- Front half of the cover round a drone's rotor pod. The rear half, a separate piece, meets it in the plane of the two axes below.
- Datum: where the rotor axis (z) crosses the support tube's axis (x).
- The tube is 46 mm across and arrives from -x.
- Two motors, 58 mm across, stand on the metal core's flats at z ±7 and reach z ±87. Their outsides spin.
- The core is 62 mm across and ends at x 37. It has an M3 thread through its flats at x 33, y -22.
- The motors' square feet measure 57 mm.
- Propeller blades sweep beyond z ±80.
- Air at up to 35 m/s, propeller wash, rain, vibration near 200 Hz.
- It must come off with a hand tool. 80 a year.

A cover with openings on three sides and deep screw seats suits PA12 printed from powder, and 80 a year needs no mould.

The shell has 2 mm walls and is 75 mm square, which encloses the motors' feet with about 7 mm to spare. Past x 38 it tapers to a 24 mm end at x 81.

Above and below, half-round cut-outs of 30 mm radius leave 1 mm round the spinning motors. The cut-out for the tube has 0.2 mm of play, so the tube steadies the cover in z and toward +y, but not toward -y. The edge stops 0.1 mm short of the joint plane, which keeps the two halves from jamming.

Two M3 screws hold it, both 12 mm long. For the first, a block reaches from the outer wall to the core's flat, with a deep counterbore that puts the screw head 6 mm from the metal and leaves 6 mm of thread in the core. The screw therefore clamps a short, solid piece of plastic and doesn't pull the thin wall inward. The block's corner stays clear of the motor.

The first screw alone isn't enough. With it, the cover can lift off the tube toward -y, and only the screw's grip keeps it from turning. A turn of 2.6° opens 4 mm at the tube, 85 mm from the screw, and brings the cut-out's edge onto a spinning motor. The second screw, at x -42, z 32, therefore runs along y through an 8 mm boss into a like boss on the rear half, and so ties both halves round the tube. Its head sits 4 mm from the joint plane, in a counterbore with 1.05 mm of boss round it. The bosses meet when each half has moved in by 0.1 mm, so the tube keeps 0.1 mm of play and isn't pinched. Thread lock holds the screw against the vibration, and one hex key undoes both.

The rear half's designer is asked for the other boss: 8 mm across, at x -42, z 32 in this cover's axes, ending 0.1 mm short of the joint plane. It needs an M3 insert 4 mm long, flush with its end, in a hole 10 mm deep.

Beside the motor's foot the block can reach only to x 29.4. At that width the first screw's counterbore leaves 0.65 mm on the motor's side, where powder printing wants about 1 mm. From z -12 outward, past the foot, the block is therefore 1 mm wider that way, to x 28.4, which leaves 1.65 mm. The counterbore ends at z -13, within the wider length.

CAD program (build123d, mm):

```python
"""Pod fairing. The front half of a left pod; turned half round about y it is that of a right pod."""

from build123d import *

TUBE_D = 46
POD_IN, POD_OUT, POD_TIP, POD_SIDE, POD_END, POD_WALL = -52, 38, 81, 75, 24, 2
CORE_FLATS = 14
FAIRING_SCREW = (33, 22)
TIE_SCREW, TIE_BOSS, TIE_GRIP = (-42, 32), 8, 4  # it ties the two halves round the tube: x and z, the boss's diameter, head to joint plane
MOTOR_D = 58
CLEARANCE = {3: 3.4, 4: 4.5, 5: 5.5, 6: 6.6}
LOW = (Align.CENTER, Align.CENTER, Align.MIN)
FAIRING_HOLES = [(FAIRING_SCREW[0], way * FAIRING_SCREW[1]) for way in (-1, 1)]


def pod_body(wall):
    with BuildPart() as body:
        for x, side in ((POD_IN + wall, POD_SIDE - 2 * wall), (POD_OUT - wall / 4, POD_SIDE - 2 * wall), (POD_TIP - wall, POD_END - wall)):
            with BuildSketch(Plane.YZ.offset(x)):
                Rectangle(side, side)
        loft(ruled=True)
    return body.part


FAIRING_SEAT = CORE_FLATS / 2 + 6

outer, room = pod_body(0), pod_body(POD_WALL)
with BuildPart() as fairing:
    add(outer)
    add(room, mode=Mode.SUBTRACT)
    with BuildSketch(Plane.XY.offset(-CORE_FLATS / 2)):
        with Locations(FAIRING_HOLES[0]):
            with Locations((0.9, -4)):
                RectangleRounded(9, 18, 2)
    extrude(amount=(CORE_FLATS - POD_SIDE + POD_WALL) / 2)
    with BuildSketch(Plane.XY.offset(1 - FAIRING_SEAT)):  # past the motor's foot the block is wider, to wall the counterbore
        with Locations(FAIRING_HOLES[0]):
            with Locations((0.4, -4)):
                RectangleRounded(10, 18, 2)
    extrude(amount=FAIRING_SEAT - 1 - (POD_SIDE - POD_WALL) / 2)
    with BuildSketch(Plane.XZ):
        with Locations(TIE_SCREW):
            Circle(TIE_BOSS / 2)
    extrude(amount=(POD_SIDE - POD_WALL) / 2)
    with Locations(Pos(*FAIRING_HOLES[0], -POD_SIDE / 2) * Rot(180, 0, 0)):
        CounterBoreHole(CLEARANCE[3] / 2, 2.95, POD_SIDE / 2 - FAIRING_SEAT, POD_SIDE / 2)
    with Locations(Pos(TIE_SCREW[0], -POD_SIDE / 2, TIE_SCREW[1]) * Rot(90, 0, 0)):
        CounterBoreHole(CLEARANCE[3] / 2, 2.95, POD_SIDE / 2 - TIE_GRIP, POD_SIDE / 2)
    Hole(MOTOR_D / 2 + 1)
    Cylinder(TUBE_D / 2 + 0.2, POD_SIDE, rotation=(0, -90, 0), align=LOW, mode=Mode.SUBTRACT)
    split(bisect_by=Plane.XZ.offset(0.1))

result = fairing.part
```
